- Job: the back of a coping saw's U-shaped frame. It joins two arms and resists the blade's pull.
- Datum: the blade's line and mid-length. Both ends are alike.
- Each arm has a central slot 3 mm wide and a 5 mm cross pin, 99.5 mm from the blade's line and 83 from mid-length. The slot ends 7.2 mm beyond the pin, on a plane at 45 degrees.
- Each arm meets the spine on an arc of radius 46.3, centred 131 from the blade's line and 41.5 from mid-length. It presses only on the 7 mm of the arc that lie between 63.5 and 69.7 from mid-length.
- What enters the slot must stay within the arm's edges. Its back is 111.3 from the blade's line, with a heel of radius 19 centred 92.3 from that line and 84.6 from mid-length. Its inner edge is 87.3 from the line, and from 70.8 from mid-length on it curves toward the blade at radius 18.
- Worst load: 375 N along the blade, which puts about 2.0 kN on each pin and 2.1 kN on each pressed land. No yielding.
- Room: between 80 and 125 mm from the blade's line. The arms are 7 mm thick.
- Damp workshops; keep it light.
- 1,000 a year.

The blade pulls parallel to the spine, so the spine sees an almost constant bending moment, 375 × 99.5 = 37.3 N m, and hardly any shear. The metal belongs at the edges: two chords 4.5 mm wide and 7 thick in a waist of 16.6. Their centres are 12.1 mm apart, so each carries 3,080 N, or about 100 MPa. With no shear to carry, the diagonals that part the windows can be 3 mm wide and 4 thick.

At each end a 2.9 mm tenon enters the arm's slot, stopping 0.2 mm short of its end. The pin bears on it with 2,000 / (5 × 2.9) = about 140 MPa, which 7075-T6 takes easily.

It is milled from plate on both faces, then tumbled and anodised against damp. All levels are flat and symmetric about mid-thickness, and the windows' tight corners have at least 1.8 mm radius for the cutter. A raised cross marks the middle, and two shallow grooves each end.

The model, in FreeCAD:

```python
"""Spine. The origin is the middle of its waist, 99.5 mm from the blade's line; x points to the blade, y runs along it, and z = 0 is mid-thickness."""

from math import cos, radians, sin, sqrt, tan

import FreeCAD as App
import Part
from FreeCAD import Vector

THROAT, BACK = 91.2, 111.3  # from the blade to the spine's waist and to its back
LOCK_Y = 110.5  # from mid-length to the point on the blade's line from which the arm's outline is measured
FRAME_T, EDGE, CORNER_R = 7, 0.5, 1.8  # thickness, chamfer, smallest inside radius
SEAM_X, SEAM_Y, SEAM_R = -131, 41.5, 46.3  # arc on which spine and arm meet
CORNER_PIN_Y, CORNER_PIN_D = 83, 5  # dowel, flush with both faces
TENON_T, TENON_REACH, TENON_ANGLE, TENON_RELIEF = 3, 7, 45, 60  # reach beyond the pin; slant of its end and of its inner edge
SLIP = 0.1
PRESS = 0.01  # a dowel's hole is this much undersize
WAIST_W, WAIST_Y, FLARE_Y, BELLY_Y, BEND_R = 16.6, 40, 51, 55, 10
SPINE_X = -THROAT - WAIST_W / 2
SPINE_CHORD, SPINE_RIM, STAGGER = 4.5, 4.6, 1  # STAGGER: between a bend of the outline and the window's
CROSS_Y, CROSS_T, CROSS_WAIST, CROSS_WINDOW_Y = 12.5, 5.4, 1.2, 2.2
DIAGONAL_Y, DIAGONAL_ANGLE, DIAGONAL_W, DIAGONAL_T = 32.5, 58, 3, 4
GROOVE_XS, GROOVE_Y, GROOVE_L, GROOVE_W, GROOVE_DEPTH = (-1, 4.7), 69, 22, 2.4, 0.7
ARM_TAPER = 14
ARM_HALF = 16.7
HEEL_R = 19
RIB_X, RIB_Y = -40, -65.5  # centre of the arc along the arm's inner edge
HORN_X, HORN_Y, HORN_R = -87.3, -47, 18
VEE_R = 3
RIB_R = -(RIB_Y + ARM_HALF) * cos(radians(ARM_TAPER)) - RIB_X * sin(radians(ARM_TAPER))
HORN = (SEAM_X + sqrt(SEAM_R**2 - (HORN_Y + LOCK_Y - SEAM_Y) ** 2), HORN_Y)
CORNER_PIN = (SPINE_X, CORNER_PIN_Y - LOCK_Y)


def edge_at(x, inset=0):
    """The point of the arm's outer edge at x, or of a parallel further in."""
    return x, ARM_HALF + x * tan(radians(ARM_TAPER)) - inset / cos(radians(ARM_TAPER))


def arc_at(x, cx, cy, r):
    """The point of a circle's upper half at x."""
    return x, cy + sqrt(r**2 - (x - cx) ** 2)


def arc(start, middle, end):
    return Part.Arc(Vector(*start), Vector(*middle), Vector(*end)).toShape()


def lines(*points):
    return Part.makePolygon([Vector(*p) for p in points])


def plate(thickness, *pieces):
    """A plate centred on z = 0, from the successive pieces of its outline."""
    face = Part.Face(Part.Wire(list(pieces)))
    return face.translated(Vector(0, 0, -thickness / 2)).extrude(Vector(0, 0, thickness))


def round_corners(body, r, *points):
    """Fillet the upright edges of a body that are nearest to the points."""
    upright = [e for e in body.Edges if abs(e.tangentAt(e.FirstParameter).z) > 0.999]
    edges = [min(upright, key=lambda e: (e.CenterOfMass - Vector(*p)).Length) for p in points]
    return body.makeFillet(r, edges)


def both_ends(body):
    """A body and its like at the other end, turned over about the x axis."""
    return body.fuse(body.rotated(Vector(0, 0, 0), Vector(1, 0, 0), 180)).removeSplitter()


def tenon_end(cx, cy, r):
    """The point of a circle in the plane in which the spine's tenon ends inside the arm."""
    c, s = cos(radians(TENON_ANGLE)), sin(radians(TENON_ANGLE))
    off = TENON_REACH - (cx - CORNER_PIN[0]) * c - (cy - CORNER_PIN[1]) * s
    along = sqrt(r**2 - off**2)
    return cx + off * c - along * s, cy + off * s + along * c


half, back, seam = WAIST_W / 2, -BACK - SPINE_X, (SEAM_X - SPINE_X, SEAM_Y)
inner, rim = half - SPINE_CHORD, SEAM_R - SPINE_RIM


def outline():
    heel, belly = arc_at(back, *seam, SEAM_R), (seam[0] + sqrt(SEAM_R**2 - (BELLY_Y - SEAM_Y) ** 2), BELLY_Y)
    body = plate(
        FRAME_T,
        arc(heel, arc_at(0, *seam, SEAM_R), belly),
        lines(belly, (half, WAIST_Y), (half, 0), (-half, 0), (-half, WAIST_Y), (back, FLARE_Y), heel),
    )
    return both_ends(round_corners(body, BEND_R, belly, (half, WAIST_Y), (-half, WAIST_Y), (back, FLARE_Y)))


def window(thickness):
    top, knee = arc_at(back + SPINE_CHORD, *seam, rim), (seam[0] + sqrt(rim**2 - (BELLY_Y - STAGGER - SEAM_Y) ** 2), BELLY_Y - STAGGER)
    bends = [knee, (inner, WAIST_Y + STAGGER), (inner, CROSS_Y), (-inner, CROSS_Y), (-inner, WAIST_Y + STAGGER), (back + SPINE_CHORD, FLARE_Y)]
    body = plate(
        thickness,
        arc(top, arc_at(0, *seam, rim), knee),
        lines(*bends[:3], (0, CROSS_WINDOW_Y), *bends[3:], top),
    )
    body = round_corners(body, BEND_R - SPINE_CHORD, *bends)
    return round_corners(body, CORNER_R, top, (0, CROSS_WINDOW_Y))


def recesses(thickness):
    """What is thinner beside the cross; these leave the cross standing."""
    tip = (CROSS_WAIST / 2, 0)
    body = plate(thickness, lines(tip, (half, -CROSS_Y), (half, CROSS_Y), tip))
    body = round_corners(body, VEE_R, tip)
    return body.fuse(body.mirror(Vector(0, 0, 0), Vector(1, 0, 0)))


def diagonal():
    """The diagonal parts each window in two."""
    bar = Part.makeBox(30, DIAGONAL_W, FRAME_T, Vector(-15, -DIAGONAL_W / 2, -FRAME_T / 2))
    bar.rotate(Vector(0, 0, 0), Vector(0, 0, 1), DIAGONAL_ANGLE)
    bar.translate(Vector(0, DIAGONAL_Y, 0))
    whole = window(DIAGONAL_T)
    openings = round_corners(whole.cut(bar), CORNER_R, (-inner, DIAGONAL_Y - inner), (inner, DIAGONAL_Y + inner))
    return whole.cut(openings)


def tenon():
    """The arm's outline around the corner pin, rooted in the spine's rim."""
    heel = arc_at(-BACK, SEAM_X, SEAM_Y - LOCK_Y, SEAM_R)
    heel_arc = (*edge_at(HEEL_R - BACK, HEEL_R), HEEL_R)
    horn_arc = (*arc_at(HORN_X + HORN_R, RIB_X, RIB_Y, RIB_R - HORN_R), HORN_R)
    horn_end, heel_end = tenon_end(*horn_arc), tenon_end(*heel_arc)
    horn_start, heel_start = (HORN_X, horn_arc[1]), (-BACK, heel_arc[1])
    relief = (HORN_X, HORN_Y + (HORN_X - HORN[0]) * tan(radians(TENON_RELIEF)))  # clear of the horn
    body = plate(
        TENON_T - SLIP,
        lines(heel, HORN, relief, horn_start),
        arc(horn_start, arc_at((HORN_X + horn_end[0]) / 2, *horn_arc), horn_end),
        lines(horn_end, heel_end),
        arc(heel_end, arc_at((heel_end[0] - BACK) / 2, *heel_arc), heel_start),
        lines(heel_start, heel),
    )
    return body.translated(Vector(-SPINE_X, LOCK_Y, 0))


truss = outline().cut(both_ends(window(FRAME_T))).cut(recesses(FRAME_T))
truss = truss.makeChamfer(EDGE, [e for e in truss.Edges if abs(e.CenterOfMass.z) > FRAME_T / 2 - 1e-4])

spine = truss.fuse(recesses(CROSS_T)).fuse(both_ends(diagonal())).fuse(both_ends(tenon())).removeSplitter()

grooves = [
    Part.makeBox(
        GROOVE_W,
        GROOVE_L,
        2 * GROOVE_DEPTH,
        Vector(x - GROOVE_W / 2, side * GROOVE_Y - GROOVE_L / 2, z * FRAME_T / 2 - GROOVE_DEPTH),
    )
    for x in GROOVE_XS
    for side in (-1, 1)
    for z in (-1, 1)
]
pin_holes = [
    Part.makeCylinder((CORNER_PIN_D - PRESS) / 2, 2 * FRAME_T, Vector(0, y, -FRAME_T))
    for y in (CORNER_PIN_Y, -CORNER_PIN_Y)
]

result = spine.cut(grooves + pin_holes)
Part.show(result)
```
